A geared motor turns the steered wheel of a 1 t floor scrubber through one pair of spur gears. This is the motor's gear.

- Driven gear: 90 teeth, module 2.5, pressure angle 20°, 20 mm wide; axes 135 mm apart.
- Motor shaft, pointing down: seat of 19 mm diameter, 23.5 mm long below a 25 mm shoulder; parallel key 6 × 6 × 14; M8 thread in its end, with a washer of 23 mm.
- The driven gear's middle is 12 mm below that shoulder.
- Torque on this gear: 22 Nm continuous, 44 Nm peak, in both directions, with frequent reversals.
- Splashes of water and dust; greased at assembly only.
- 300 a year.

The axes leave 270 / 2.5 − 90 = 18 teeth, just above the 17 at which a 20° tooth would be undercut.

At peak torque the teeth carry 44 Nm / 22.5 mm = 1.96 kN. Over the 20 mm that mesh, this bends them with 1,960 / (20 × 2.5 × 0.31) = 126 MPa. 42CrMo4 takes that easily; it is hardened for the sake of wear, since grease is never renewed. The blank is turned, its keyway broached and its teeth hobbed; after hardening the bore is ground to 19 mm.

The part is 24 mm wide. It overlaps the other gear by 2 mm on each side, and is 0.5 mm longer than its seat, so the end washer clamps it against the shoulder. Between keyway and tooth root 6.6 mm of steel remain. Each tooth is thinned by 0.25 mm for running play.

The keyway's width is 6 P9, which is 5.958 to 5.988 mm, measured after hardening; the model has 5.97 mm. A sliding fit, 6 D10, would leave a 6 mm key up to 0.08 mm of play, and the key would knock at every reversal and wear loose. As P9 is tight, the gear is drawn on over the key by a nut and the washer on a long M8 stud in the shaft's end, before the washer's own screw goes in; a long screw would reach the bottom of its thread too soon.

The model, in FreeCAD:

```python
"""Pinion. z is the height above the floor; the upper end, at z = 348, meets the motor shaft's shoulder."""

import math
import FreeCAD as App
import Part
from FreeCAD import Vector

MODULE = 2.5
PINION_TEETH = 18
BACKLASH = 0.25
FORK_Z = 311
FORK_T = 15
GEAR_W = 20
GEAR_Z = FORK_Z + FORK_T


def spline(points):
    curve = Part.BSplineCurve()
    curve.interpolate(points)
    return curve.toShape()


def involute_teeth(teeth, z0, z1):
    """Spur teeth at 20 degrees, the first centred on +x."""
    pitch, pressure = MODULE * teeth / 2, math.radians(20)
    base, root, tip = pitch * math.cos(pressure), pitch - 1.25 * MODULE, pitch + MODULE
    involute = lambda a: math.tan(a) - a
    half = lambda r: (math.pi * MODULE - 2 * BACKLASH) / (4 * pitch) + involute(pressure) - involute(math.acos(min(1, base / r)))
    start = max(base, root + 0.3 * MODULE)
    foot = half(start) + 0.2 * MODULE / root
    edges = []
    for k in range(teeth):
        at = lambda r, a: Vector(r * math.cos(a + 2 * math.pi * k / teeth), r * math.sin(a + 2 * math.pi * k / teeth), z0)
        lower, upper = [
            [Part.makeLine(at(root, s * foot), at(start, s * half(start))), spline([at(r, s * half(r)) for r in (start, (start + pitch) / 2, pitch, (pitch + tip) / 2, tip)])]
            for s in (-1, 1)
        ]
        edges += lower
        edges.append(Part.Arc(at(tip, -half(tip)), at(tip, 0), at(tip, half(tip))).toShape())
        edges += upper[::-1]
        edges.append(Part.makeLine(at(root, foot), at(root, 2 * math.pi / teeth - foot)))
    return Part.Face(Part.Wire(edges)).extrude(Vector(0, 0, z1 - z0))


PINION_Z, PINION_BORE, PINION_KEY = (GEAR_Z - 2, GEAR_Z + GEAR_W + 2), 19, (5.97, 12.4)  # the keyway is DIN 6885, 6 P9: tight, for the reversals

z0, z1 = PINION_Z
teeth = involute_teeth(PINION_TEETH, z0, z1)
bore = Part.makeCylinder(PINION_BORE / 2 + 0.01, z1 - z0, Vector(0, 0, z0))
keyway = Part.makeBox(PINION_KEY[1], PINION_KEY[0], z1 - z0, Vector(0, -PINION_KEY[0] / 2, z0))

result = teeth.cut(bore).cut(keyway)
Part.show(result)
```
